- Job: bracket that carries one foot of a machine track on its levelling screw.
- Heights are from the hall floor, distances from the face of an upright steel plate on the track. That face is 176 mm wide and reaches from 60 to 238 mm high.
- The M30 levelling screw stands upright, 65 mm out from the face. It turns in a threaded block 90 mm long (outward), 100 mm wide and 20 mm thick, which is fixed on top of the bracket.
- The screw stands on a floor pad whose top is at 25 mm. At mid travel the bracket clears the pad by 10 mm.
- Anchor studs reach 49 mm high. Below that, stay within 70 mm of the screw's axis, inward and outward.
- A 46 mm spanner must reach the lock nut from above.
- Load: about 33 kN upward at every pass of the carriage.
- Indoor, dusty. 1,800 a year.

The load acts 65 mm from the plate, so the bracket needs depth at its root and an open top for the spanner. A U gives both. It is laser-cut from 12 mm S235 and bent twice, which saves two long weld seams on each of 1,800 pieces.

- The U is 160 mm wide, 115 mm high and 120 mm long. Its floor lies below the plate's lower edge, so only the walls are welded to the plate, over about 87 mm of height. Stress there is 33,000 × 65 / (2 × 12 × 87²/6) = 71 MPa.
- Between block and walls the floor bends: 16,500 × 24 / (120 × 12²/6) = 138 MPa. With 8 mm plate it would be 309 MPa, above yield.
- The inside bend radius of 16 mm leaves 104 mm of flat floor for the 100 mm block.
- The walls slope from 115 to 50 mm toward the free end, where the moment has gone.
- A 33 mm hole passes the screw freely.

CAD program (build123d, mm):

```python
"""Foot stirrup. y runs outward from the plate's face; z = 0 is the stirrup's underside, 35 above the hall floor at mid travel."""

from collections import namedtuple
from functools import cache
from build123d import *

HOME = Location()
ALONG_X = Location(Plane.YZ)
UPRIGHT = Rot(90, 0, 0)
Metric = namedtuple("Metric", "pitch hole sink head key")
METRIC = {3: Metric(0.5, 3.4, 6.5, 5.5, 2.5), 4: Metric(0.7, 4.5, 8, 7, 3), 5: Metric(0.8, 5.5, 10, 8.5, 4), 6: Metric(1, 6.6, 11, 10, 5),
          8: Metric(1.25, 9, 15, 13, 6), 10: Metric(1.5, 11, 18, 16, 8), 12: Metric(1.75, 13.5, 20, 18, 10), 14: Metric(2, 15.5, 24, 21, 12),
          16: Metric(2, 17.5, 26, 24, 14), 20: Metric(2.5, 22, 40, 30, 17), 30: Metric(1.5, 33, 50, 45, 22)}
FOOT_W = 160
FOOT_PLATE_T = 10
STIRRUP_T = 12
STIRRUP_L = 120
JACK_OUT = 75
JACK_D = 30
CUT = Mode.SUBTRACT


def each(at):
    return at if isinstance(at, (list, tuple)) else [at]


def outline(points):
    """A face through (x, y) corners; (x, y, r) is rounded."""
    face = Face(Wire.make_polygon([p[:2] for p in points]))
    for x, y, r in (p for p in points if len(p) > 2 and p[2]):
        face = face.fillet_2d(r, [face.vertices().sort_by_distance((x, y, 0))[0]])
    return face


def prism(face, z0, z1):
    return Solid.extrude(Pos(0, 0, z0) * face, (0, 0, z1 - z0))


def cylinder(d, z0, z1):
    return Solid.make_cylinder(d / 2, abs(z1 - z0), Plane((0, 0, min(z0, z1))))


def put_on(solid, at=HOME, mode=Mode.ADD):
    add([place * solid for place in each(at)], mode=mode, clean=False)


def slab(face, z0, z1, at=HOME, mode=Mode.ADD):
    if isinstance(at, Location):
        extrude(at * Pos(0, 0, z0) * face, z1 - z0, dir=Plane(at).z_dir, mode=mode)
    else:
        put_on(prism(face, z0, z1), at, mode)


def bore(d, z0, z1, at=HOME):
    put_on(cylinder(d, z0, z1), at, CUT)


def folded(line, t, r, y0, y1):
    """Sheet of thickness t along a middle line of (x, z) corners, bent at inside radius r, from y0 to y1."""
    ways = [(Vector(b) - Vector(a)).normalized() for a, b in zip(line, line[1:])]
    faces = {1: [], -1: []}
    for k, corner in enumerate(line):
        before, after = ways[max(k - 1, 0)], ways[min(k, len(ways) - 1)]
        left = Vector(-before.Y - after.Y, before.X + after.X) / (1 + before.dot(after))
        turn = before.cross(after).Z
        for side, corners in faces.items():
            p = Vector(corner) + left * (side * t / 2)
            corners.append((p.X, p.Y, 0 if abs(turn) < 1e-6 else r if turn * side > 0 else r + t))
    slab(outline(faces[1] + faces[-1][::-1]), -y1, -y0, UPRIGHT)


STIRRUP_LINE = [(s * (FOOT_W - STIRRUP_T) / 2, z) for s, z in ((-1, 115), (-1, STIRRUP_T / 2), (1, STIRRUP_T / 2), (1, 115))]
STRONG_BEND_R = 16


@cache
def make_foot_stirrup():
    with BuildPart() as stirrup:
        folded(STIRRUP_LINE, STIRRUP_T, STRONG_BEND_R, 0, STIRRUP_L)
        slab(outline([(30, 115), (STIRRUP_L, 50), (STIRRUP_L, 115)]), -FOOT_W, FOOT_W, ALONG_X, CUT)
        bore(METRIC[JACK_D].hole, 0, STIRRUP_T, Pos(0, JACK_OUT - FOOT_PLATE_T))
    return stirrup.part


result = make_foot_stirrup()
```
